A small quadcopter finds walls by infrared: four emitters shine outward, and one receiver under the body listens for the echo. Light that leaks sideways from an emitter would blind it. Design the piece that shades one emitter and holds it in place.

Datum: the front face of the emitter's flange, on its axis. The emitter is 3 mm across, its domed tip is 4.2 ahead, and its flange is 3.8 across and 1 thick. A rib stands 0.1 behind the flange.

The body's two halves close round the piece in a seat of 4.7 diameter. The seat begins 1.0 ahead of the datum, and the body's outer skin lies 2.9 to 3.4 ahead. Over the tail emitter a hood reaches 4.2 ahead. Behind the seat there is a flat floor 2.25 below the axis, with at least 6.3 of width.

It must not turn, fall out or be pushed in. It is laid in by hand from above. Make 800,000 a year.

The seat and the ribs do the holding, so this can be one plain piece without fasteners: a tube with two ears, injection moulded in polypropylene coloured with carbon black, which stops infrared too; some black dyes let it through.

The bore is 3.1 mm for the 3 mm emitter, with a small chamfer to lead it in. Outside it tapers from 4.48 mm to 4.4 mm at the mouth, so that it leaves the mould, and is 0.12 to 0.15 mm clear of the seat all round. At 3.7 mm long it shades the emitter's sides and lets the dome's tip stand 0.5 mm out, so the forward beam isn't cut. The mouth stands 0.3 to 0.8 mm out of the skin; only at the tail does the hood reach 0.5 mm past it, no further than the dome's tip.

The ears are 6.2 mm wide and 0.9 mm thick. They sit behind the seat's edge, so the sleeve can't come out forward, and the emitter's flange against the rib stops it going back. Their lower edge is flat and level with the tube's underside, so it rests on the floor and keeps the sleeve from turning.

The model, in build123d:

```python
"""Sleeve."""

import functools
from build123d import *

SLEEVE_D, SLEEVE_BORE, SLEEVE_L = 4.5, 3.1, 3.7
SLEEVE_EARS = (6.2, 3.8, 0.9)
LOW = (Align.CENTER, Align.CENTER, Align.MIN)


@functools.cache
def make_sleeve():
    """Keeps the emitter's light off the receiver. The front of the emitter's flange lies on z = 0; the beam runs along +z, and +y is up."""
    with BuildPart() as sleeve:
        with BuildSketch(), Locations((0, (SLEEVE_EARS[1] - SLEEVE_D) / 2)):
            RectangleRounded(*SLEEVE_EARS[:2], 0.3)
        extrude(amount=SLEEVE_EARS[2])
        Cone(SLEEVE_D / 2 - 0.01, SLEEVE_D / 2 - 0.05, SLEEVE_L, align=LOW)
        Cylinder(SLEEVE_BORE / 2, SLEEVE_L, align=LOW, mode=Mode.SUBTRACT)
        fillet(sleeve.edges().group_by(Axis.Z)[-1], 0.2)
        chamfer(sleeve.faces().sort_by(Axis.Z)[0].inner_wires()[0].edges(), 0.15)
    return sleeve.part


result = make_sleeve()
```
